Cooling water reaches a machine's rear plate through plastic hoses that cross the edge of a deep upright rib. Each hose needs a support there, so that it cannot rub on the edge.

- Rib: stainless 304L, its rear edge 30 mm wide. It belongs to a welded assembly that is pickled as a whole.
- Hose: 12 mm outside, crossing the rib squarely, its axis 20 mm behind the rear edge.
- Grommet, bought: rubber, 13 mm bore, for a 20 mm hole in 3 mm sheet, lips 22.5 mm across.
- Load: filled hose weighs about 0.11 kg/m, so only a few newtons, plus handling when hoses are changed.
- Surroundings: room air, with possible drips of water.
- Quantity: 40 a year.

All that is needed is an eye in the right place, so the stay is one flat piece, welded by its straight edge to the back of the rib. It is 304L like the rib: the weld matches, it can go through the same pickling, and drips do not rust it.

The grommet sets the thickness, 3 mm, and the hole, 20 mm. The hole's centre is 20 mm from the welded edge, which puts the hose on its axis and leaves 14 mm between hose and rib. It also keeps 10 mm of metal between the hole and the weld, so the grommet's lip can seat flat.

The plate is 50 mm wide and 38 mm high, which leaves 15 mm on each side of the hole and 8 mm beyond it, plenty for a few newtons. The outer corners are rounded to 15 mm, so they do not catch hands or cables.

Outline and hole are laser cut together; nothing is folded or drilled.

The part in CadQuery (millimetres):

```python
"""Hose stay. Stands out along y from its weld."""

import cadquery as cq

CH_D = 835
FACE_Y = 5  # from the machine's front to the chamber that the rear plate closes
BASE_Y = FACE_Y + CH_D  # the rear plate's inner face
BASE_T = 25
AIR_Y = BASE_Y + BASE_T  # its outer face
SPINE_H = 280
HOSE_GROMMET = (20, 13, 22.5)
GUARD_T = 3
FEED_Y = 1165

eye = FEED_Y - AIR_Y - SPINE_H
plate = (
    cq.Workplane("XY", origin=(0, 0, -GUARD_T))
    .box(50, eye + 18, GUARD_T, centered=(True, False, False))
    .edges("|Z and >Y")
    .fillet(15)
    .faces(">Z")
    .workplane(origin=(0, eye, 0))
    .hole(HOSE_GROMMET[0])
)

result = plate
```
